Where the lead leaves a servo's case, this piece closes the opening against dust, keeps the cores off hard edges and holds them when the lead is tugged. The opening is a notch 4.8 mm wide and 3.4 mm high in a 1 mm wall, closed from below by a flat cover; three cores, each 0.9 mm thick and 0.95 mm apart, pass side by side with their centres 2 mm above that cover. There is 1.2 mm free outside the wall and 2 mm inside; the air is damp, and 20,000 are needed a year.

The lead has to be gripped without a clamp, so the closing cover does the work. The grommet is soft TPE and stands 3.8 mm high in the 3.4 mm notch. The cover squeezes it by 0.4 mm and presses its slot onto the cores. The slot is 2.8 × 0.9 mm, just the outline of the three cores side by side.

Flanges 0.8 mm thick stand on both faces of the wall and overlap the notch by 0.6 mm at the sides and 1 mm at the top. They stop it from being pulled through and cover the gap. Its foot is flat, to sit on the cover.

It is injection moulded, parted at the foot, with a slide that forms the slot. The lead is threaded through before the grommet goes into the notch.

The part in CadQuery (millimetres):

```python
"""Grommet. Its origin lies on the cover, in the outer face of the end wall."""

import cadquery as cq

MIDDLE_H = 14
WALL = 1
BOARD_T = 0.8
BOARD_Z = 0.7 - MIDDLE_H
BOARD_TOP = BOARD_Z + BOARD_T
CORE_D, CORE_PITCH = 0.9, 0.95
LEAD_Z = BOARD_TOP + CORE_D / 2 + 0.05
NOTCH_W, NOTCH_H, GROMMET_FLANGE, GROMMET_LIP = 4.8, 3.4, 0.8, 0.6
GROMMET_SQUEEZE = 0.4  # the cover presses it shut by this, and so it grips the lead


def lead_slot(x):
    """The grommet's passage for the three cores."""
    return (
        cq.Workplane("YZ")
        .workplane(offset=x)
        .center(0, LEAD_Z + MIDDLE_H)
        .slot2D(2 * CORE_PITCH + CORE_D, CORE_D)
    )


flanges = [(-GROMMET_FLANGE / 2, 0), (WALL + GROMMET_FLANGE / 2, 0)]
grommet = (
    cq.Workplane("XY")
    .moveTo(WALL / 2, 0)
    .rect(WALL, NOTCH_W)
    .extrude(NOTCH_H + GROMMET_SQUEEZE)
    .pushPoints(flanges)
    .rect(GROMMET_FLANGE, NOTCH_W + 2 * GROMMET_LIP)
    .extrude(NOTCH_H + GROMMET_SQUEEZE + GROMMET_LIP)
    .edges("|X")
    .edges(">Z")
    .fillet(GROMMET_LIP)
    .cut(lead_slot(0).extrude(2 * WALL, both=True))
)

result = grommet
```
